In the lamp house of an optical comparator, a condenser lens and a heat-absorbing glass sit one behind the other in an aluminium sleeve with a 58 mm bore. This part keeps them apart, so that the hot glass cannot heat the lens by contact: at least 5 mm of air is needed, and there is room for 8 mm. Measured from the bore's axis, the lens has a flat rim from 27 to 29 mm radius, and the heat glass is a plain disc of 57.7 mm. Light must pass freely within 54 mm diameter. A wave washer presses the stack together with 25 N. The 150 W lamp shines straight in, and stray reflections spoil the picture. We need 200 a year.

A plain ring does the job: 57.92 mm outside, 54 mm inside and 6 mm long. The bore leaves all the light through, and the wall of almost 2 mm stands on the lens's flat rim and under the edge of the heat glass. Over that face the washer's 25 N is less than 0.1 MPa, so strength decides nothing.

I turn it from 6061 aluminium, the sleeve's own metal, so both grow alike as they warm. The 0.08 mm of play in the bore would close only if the ring ran about 60 K hotter than the sleeve (0.08 / (58 × 0.000023)). Outside and bore are turned in one chucking. Black anodising keeps the bore from throwing light back into the beam.

The model, in build123d:

```python
"""Condenser spacer. Keeps the hot filter off the condenser"""

import math
from typing import NamedTuple
from build123d import *

ON_FLOOR = (Align.CENTER, Align.CENTER, Align.MIN)


def sag(r, radius, conic=0):
    """How far a lens's face has fallen from its vertex at r from the axis."""
    return r * r / radius / (1 + math.sqrt(1 - (1 + conic) * (r / radius) ** 2))


class Element(NamedTuple):
    """Lens with a flat land round each face. radii: rear face first, convex if positive; conic: of the rear face."""
    d: float
    clear: float
    t: float
    radii: tuple
    conic: float = 0

    @property
    def land(self):
        return self.clear / 2 - 0.2

    @property
    def edge(self):
        return self.t - sag(self.land, self.radii[0], self.conic) - sag(self.land, self.radii[1])


RUN = 0.04
CONDENSER = Element(58, 54, 19.5, (28, math.inf), -0.6)  # f 54; the filament in its focus lights the whole field evenly
FILTER_GAP = 6
element = CONDENSER
length = FILTER_GAP

with BuildPart() as spacer:
    Cylinder(element.d / 2 - RUN, length, align=ON_FLOOR)
    Hole(element.clear / 2)

result = spacer.part
```
